Datum: y = 0 at the part's rear face, where the fibres end; z = 0 on the circuit board; mm.
- Job: carry 850 nm light from a laser into one fibre, and from a second fibre onto a photodiode.
- Laser and photodiode: 0.3 square, 0.2 high, facing up at x = ±0.625, y = -2.5.
- A chip 2 x 2 x 0.2 lies at y = -4.85 to -2.85, with bond wires to both. All are to be covered against dust.
- Fibres: x = ±0.625, z = 2.15, in a ferrule that butts on the rear face. It has two 0.7 holes, 4.6 apart, at the same height.
- A spring clip grips the part's flanks at z = 2.15 and presses the ferrule on with about 10 N. Its openings are 1.2 high and 1.5 long, with their front edges at y = -3.6.
- Room: 11.7 wide, 4.1 high.
- 0 to 70 °C; 200,000 a year.

Lenses, mirror and locating pegs must hold their places to one another, so they are one precision moulding in clear PPSU.

A lens 0.5 above each die makes the beam parallel. With an index of 1.64 its radius is 0.64 x 0.5 = 0.32. The beam then meets a 45° face at z = 2.15. Light is fully reflected beyond asin(1 / 1.64) = 38°, so the face needs no coating. A second lens, of radius 0.42, focuses the beam 0.65 further on, at the rear face.

A pocket underneath, 5.9 x 4.4, covers dies, chip and wires; glue round the foot will seal it. The fibre lenses sit in a recess, out of the ferrule's reach.

Two 0.7 pegs, 1.5 long and chamfered, locate the ferrule. A barb on each flank, 0.5 proud, slopes toward the rear so that the clip slides on, and holds at y = -3.6. The block is 7.5 x 6.8 x 3.3. A side core forms pegs and fibre lenses, and the gate is at the front, away from the light.

The part in FreeCAD (millimetres):

```python
"""Lens block. A lens over each die and one before each fibre; between them the beams run parallel and turn at a 45 degree face."""

import math

import FreeCAD as App
import Part
from FreeCAD import Vector

PLAY, DRAFT = 0.1, 1
WALL = 1
CORNER_R = 0.4
FLOOR_R = 0.3
LENS_W = 7.5
LENS_L = 6.8
LENS_H = 3.3
BEAM_H = 2.15
DIE_H = 0.2
DIE_X = 0.625
DIE_Y = -2.5
INDEX, DIE_FOCUS, FIBRE_FOCUS, LENS_SAG = 1.64, 0.5, 0.65, 0.12
DIE_ROOM, FIBRE_ROOM, MIRROR_W, MIRROR_DEPTH = (5.9, -5.9, -1.5), (3.6, 1), 4.4, 0.4
BARB_Y, BARB_L, BARB_H, BARB_OUT = -3.6, 1.3, 1, 0.5
PEG_D = 0.7
PEG_PITCH = 4.6
PEG_L = 1.5


def prism(points, direction):
    """A closed outline through the points, extruded."""
    return Part.Face(Part.makePolygon(points + points[:1])).extrude(direction)


def drafted(width, y0, y1, z_wide, z_narrow, floor_r):
    """A pocket with round corners, which narrows by the draft from z_wide on."""
    r = CORNER_R + floor_r
    height = z_narrow - z_wide
    inset = height * math.tan(math.radians(DRAFT))
    x = width / 2
    lengthwise = across([(y0, z_wide), (y1, z_wide), (y1 - inset, z_narrow), (y0 + inset, z_narrow)], width - 2 * r)
    crosswise = prism(
        [
            Vector(-x, y0 + r, z_wide),
            Vector(x, y0 + r, z_wide),
            Vector(x - inset, y0 + r, z_narrow),
            Vector(-x + inset, y0 + r, z_narrow),
        ],
        Vector(0, y1 - y0 - 2 * r, 0),
    )
    corners = []
    for cx, cy, angle in [(x - r, y1 - r, 0), (r - x, y1 - r, 90), (r - x, y0 + r, 180), (x - r, y0 + r, 270)]:
        centre = Vector(cx, cy, z_wide)
        corner = Part.makeCone(r, r - inset, height, centre, Vector(0, 0, 1), 90)
        corners.append(corner.rotated(centre, Vector(0, 0, 1), angle))
    pocket = lengthwise.fuse([crosswise] + corners).removeSplitter()
    floor_edges = [e for e in pocket.Edges if e.CenterOfMass.z > z_narrow - 0.001]
    return pocket.makeFillet(floor_r, floor_edges)


def across(outline, width):
    """A side outline (y, z), extruded across."""
    return prism([Vector(-width / 2, y, z) for y, z in outline], Vector(width, 0, 0))


def slot(length, width, depth):
    """A slot with round ends at beam height, from the front face inwards."""
    r = width / 2
    x = length / 2 - r
    low, high = BEAM_H - r, BEAM_H + r
    outline = [
        Part.LineSegment(Vector(-x, 0, low), Vector(x, 0, low)),
        Part.Arc(Vector(x, 0, low), Vector(x + r, 0, BEAM_H), Vector(x, 0, high)),
        Part.LineSegment(Vector(x, 0, high), Vector(-x, 0, high)),
        Part.Arc(Vector(-x, 0, high), Vector(-x - r, 0, BEAM_H), Vector(-x, 0, low)),
    ]
    return Part.Face(Part.Wire([c.toShape() for c in outline])).extrude(Vector(0, -depth, 0))


die_r, fibre_r, apex_z = (INDEX - 1) * DIE_FOCUS, (INDEX - 1) * FIBRE_FOCUS, DIE_H + DIE_FOCUS

body = Part.makeBox(LENS_W, LENS_L, LENS_H, Vector(-LENS_W / 2, -LENS_L, 0))
body = body.cut(drafted(*DIE_ROOM, 0, apex_z + LENS_SAG, FLOOR_R))
fibre_room = slot(*FIBRE_ROOM, FIBRE_FOCUS + LENS_SAG)
body = body.cut(fibre_room)

die_lenses = [Part.makeSphere(die_r, Vector(x, DIE_Y, apex_z + die_r)) for x in (-DIE_X, DIE_X)]
fibre_lenses = [Part.makeSphere(fibre_r, Vector(x, -FIBRE_FOCUS - fibre_r, BEAM_H)) for x in (-DIE_X, DIE_X)]
body = body.fuse(die_lenses + fibre_lenses).removeSplitter()

rise, foot_y, foot_z = LENS_H - BEAM_H, DIE_Y - MIRROR_DEPTH, BEAM_H - MIRROR_DEPTH
mirror_outline = [
    (DIE_Y + rise, LENS_H),
    (foot_y - WALL + 2 * PLAY, LENS_H),
    (foot_y - WALL / 2, foot_z),
    (foot_y, foot_z),
]
body = body.cut(across(mirror_outline, MIRROR_W))

pegs = [
    Part.makeCylinder(PEG_D / 2, PEG_L, Vector(x, 0, BEAM_H), Vector(0, 1, 0))
    for x in (-PEG_PITCH / 2, PEG_PITCH / 2)
]
x = LENS_W / 2
z = BEAM_H - BARB_H / 2
barb = prism(
    [
        Vector(x, BARB_Y, z),
        Vector(x + BARB_OUT, BARB_Y, z),
        Vector(x + BARB_OUT, BARB_Y + BARB_L / 4, z),
        Vector(x, BARB_Y + BARB_L, z),
    ],
    Vector(0, 0, BARB_H),
)
body = body.fuse(pegs + [barb, barb.mirror(Vector(0, 0, 0), Vector(1, 0, 0))]).removeSplitter()

peg_ends = [e for e in body.Edges if e.CenterOfMass.y > PEG_L - 0.001]
result = body.makeChamfer(PLAY, peg_ends)
Part.show(result)
```
